- Holds a small spindle motor that drives a slide through a 3 mm lead screw.
- Datum: housing floor, Z up, screw along X; x = 0 is the front of the bracket's space.
- Motor: 8 mm across, 25 long, with a 6 × 0.5 mm threaded nose 2 mm long. Its axis is at y = 0, z = 21.3, its body lies towards +X, and its shoulder sits at x = 1.8.
- Floor fixing: two M1.6 screws from below at (7, −4) and (15, −4).
- At floor level only y = −8 to −0.8 is free, between the wall and a rail's rib. The slide comes to x = −1.5.
- Thrust along the screw: 10 N rated, 25 N peak, both ways.
- The screw must run parallel to the rails.
- Dry, indoors; 10 a year.

The motor sits high above a narrow strip of floor, so an L of sheet fits: a foot 18 × 6 mm and an upright that widens to 12 mm just below the motor and tapers to 10 mm at the top of its head. It is laser-cut from 2.5 mm 5052-H32, which takes the 2.5 mm inside bend.

The weakest section is the foot at its first screw hole, with 4.4 mm of width left, 20.05 mm below the lead screw. At peak, 25 N × 20.05 mm = 501 N·mm on a section modulus of 4.6 mm³ gives about 109 MPa; at the rated 10 N it is 44 MPa. The peak is well under the yield of 160 MPa or so that the sheet is guaranteed to have. That sets the thickness: in 2 mm sheet, 25 N × 20.3 mm = 508 N·mm on 2.9 mm³ gives about 173 MPa, which is under this alloy's typical yield of about 190 MPa but over the guaranteed one, so the foot could bend for good.

A bend alone would not aim the screw closely enough. The head is therefore faced 0.7 mm deep, which puts the motor's shoulder at x = 1.8, and tapped for the motor's nose after bending, square to the foot. Two M1.6 threads in the foot take the screws from below, so no nuts are needed inside. They too are drilled and tapped after bending, as the first lies only 1.2 mm from the bend.

CAD program (CadQuery, mm):

```python
"""Feed bracket. The brief's datum lies at (41, -9, 2) here; z = 0 is the housing's underside."""

import cadquery as cq

TUB_WALL = 2
SPINDLE_AT = (-9, 23.3)
FEED_NOSE_D = 6
BRACKET_X, BRACKET_Y, BRACKET_W, BRACKET_T, BRACKET_R, BRACKET_L, BRACKET_HEAD = 41, -13, 6, 2.5, 2.5, 18, 10  # carries the feed motor; in 2 mm sheet its foot could yield at peak thrust
BRACKET_SKIM = 0.7  # its head is faced square and tapped after bending, which aims the feed screw
BRACKET_SCREWS = [(BRACKET_X + x, BRACKET_Y) for x in (7, 15)]
FEED_X = BRACKET_X + BRACKET_T - BRACKET_SKIM


def bracket_upright():
    """Seen along the feed, from the end of the bend upward."""
    (y, z), r, near, far, foot = SPINDLE_AT, BRACKET_HEAD / 2, BRACKET_Y - BRACKET_W / 2, BRACKET_Y + BRACKET_W / 2, TUB_WALL + BRACKET_T + BRACKET_R
    return (
        cq.Workplane("YZ", origin=(BRACKET_X, 0, 0))
        .polyline([(near, foot), (far, foot), (far, foot + 3), (y + r, z - r), (y + r, z + r), (y - r, z + r), (near, z - r)])
        .close()
        .extrude(BRACKET_T)
        .edges("|X")
        .edges(">Z")
        .fillet(3)
    )


bend = BRACKET_T + BRACKET_R
foot = (
    cq.Workplane("XZ", origin=(BRACKET_X, BRACKET_Y, TUB_WALL))
    .moveTo(0, bend + 1)
    .lineTo(0, bend)
    .tangentArcPoint((bend, 0), relative=False)
    .lineTo(BRACKET_L, 0)
    .lineTo(BRACKET_L, BRACKET_T)
    .lineTo(bend, BRACKET_T)
    .tangentArcPoint((BRACKET_T, bend), relative=False)
    .lineTo(BRACKET_T, bend + 1)
    .close()
    .extrude(BRACKET_W / 2, both=True)
)

on_spindle = cq.Workplane("YZ", origin=(FEED_X, *SPINDLE_AT))
facing = on_spindle.rect(2 * BRACKET_HEAD, BRACKET_HEAD).extrude(BRACKET_T)
nose = on_spindle.circle(FEED_NOSE_D / 2).extrude(1.5 * BRACKET_T, both=True)
screws = cq.Workplane("XY").pushPoints(BRACKET_SCREWS).circle(0.8).extrude(5, both=True)

result = foot.union(bracket_upright()).cut(facing).cut(nose).cut(screws)
```
